A sheet metal hood covers the air cylinder of a hot glue pump. Its skin, 1.2 mm thick, forms both sides and the roof: 132 mm wide, 225 high and 106 deep, with the upper corners rolled to 10 mm inside. This part closes the front or the rear, two to a hood, 800 a year. It also fixes the hood: 3.9 mm tapping screws come up through the casing's roof, 45 mm to each side of the middle and 9 mm in from the hood's end face. The roof's opening begins 17 mm in from that face. A valve inside must stay below 80 °C, so air has to pass freely, while fingers stay out. The valve runs on 230 V, so the hood must be earthed, and its only path to the earthed roof is through these screws.

The end fits inside the skin, so it is 129.6 wide and 223.8 high, with 10 mm upper corners that follow the roll. Its edges meet the skin's in a corner seam, which is welded and dressed before the whole hood is powder-coated. For that both are the same 1.2 mm steel DC01.

The lower edge is folded inward into a foot 16 deep, which stops 1 mm short of the roof's opening. Two 3.1 mm holes in it take tapping screws from below, so no nuts are needed in a closed hood. The powder coat is masked round both holes, because the screws also earth the hood.

Air passes through 64 slots of 28 x 3, in two columns of 32 over nearly the full height: 64 x 84 = 5,400 mm² in each end. Low slots let cool air in and high ones let warm air out. At 3 mm they keep fingers away, and 3.2 mm bars remain between them. The laser cuts outline, slots and holes together.

The part in CadQuery (millimetres):

```python
"""Pump hood end. Welded into each end of the hood; it lies on its outer face with y upward."""

import cadquery as cq

TAPPING_PILOT = 3.1
TOWER = (132, 106, 225)
TOWER_T = 1.2
TOWER_R = 10
TOWER_FOOT, TOWER_SCREWS = 16, (90, 88)
VENT, VENT_PITCH = (28, 3), 6.2
FRONT_VENTS = (56, VENT_PITCH, 2, 32)

half, high = TOWER[0] / 2 - TOWER_T, TOWER[2] - TOWER_T

# The section of the bent sheet, with its foot turned up along z
end = (
    cq.Workplane("YZ", origin=(-half, 0, 0))
    .moveTo(0, TOWER_FOOT)
    .lineTo(0, 2 * TOWER_T)
    .tangentArcPoint((2 * TOWER_T, 0), relative=False)
    .lineTo(high, 0)
    .lineTo(high, TOWER_T)
    .lineTo(2 * TOWER_T, TOWER_T)
    .tangentArcPoint((TOWER_T, 2 * TOWER_T), relative=False)
    .lineTo(TOWER_T, TOWER_FOOT)
    .close()
    .extrude(2 * half)
    .edges("|Z and >Y")
    .fillet(TOWER_R)
)

# Vents
end = (
    end.copyWorkplane(cq.Workplane("XY", origin=(0, 117, 0)))
    .rarray(*FRONT_VENTS)
    .rect(*VENT)
    .cutBlind(TOWER_T)
)

# Screw holes in the foot
end = (
    end.copyWorkplane(cq.Workplane("XZ", origin=(0, 0, (TOWER[1] - TOWER_SCREWS[1]) / 2)))
    .pushPoints([(-TOWER_SCREWS[0] / 2, 0), (TOWER_SCREWS[0] / 2, 0)])
    .hole(TAPPING_PILOT, TOWER_T)
)

result = end
```
